Two coils of different phases share every slot of a 200 V motor, and something must keep their wires apart once both are wound. The piece slides in from the stack's end between the coil sides, which can leave up to 1 mm; across the slot it has 10.8 mm from the slot's lining to the closing wedge, and the lining is 96 mm long. The whole winding is then dipped in varnish. With twelve slots in a motor and 3,000 motors, the need is 36,000 a year.

The enamel on two touching wires would otherwise be all that stands between phases. A flat strip adds a barrier that doesn't depend on how the turns happen to lie.

I take polyester 0.5 mm thick: thicker than the slot's film needs to be, because this strip is pushed 96 mm down a narrow gap from one end and must not buckle. It is a little narrower than the 10.8 mm room, so it slides yet leaves hardly any gap at its edges. It is as long as the lining, so the coils are parted over the whole slot and a little beyond the steel. The corners are rounded 0.5 mm so that they don't catch on the enamel. A steel-rule die cuts it, with no folding.

CAD program (CadQuery, mm):

```python
"""Phase separator."""

import cadquery as cq

STACK = 90
SLOT_TOP = 43.5
SLOT_FLOOR = 56
LINER = 0.35
LINER_PROUD = 3
WEDGE = 1
SEPARATOR = 0.5
STRIP_CORNER = 0.5
LINER_L = STACK + 2 * LINER_PROUD
WEDGE_TOP = SLOT_TOP + LINER
COIL_TOP, COIL_FLOOR = WEDGE_TOP + WEDGE, SLOT_FLOOR - LINER
SEPARATOR_W = round(COIL_FLOOR - COIL_TOP - 0.05, 1)
width = SEPARATOR_W
length = LINER_L
thickness = SEPARATOR
corner = STRIP_CORNER

result = (
    cq.Workplane("XY")
    .rect(width, length)
    .extrude(thickness)
    .edges("|Z")
    .fillet(corner)
)
```
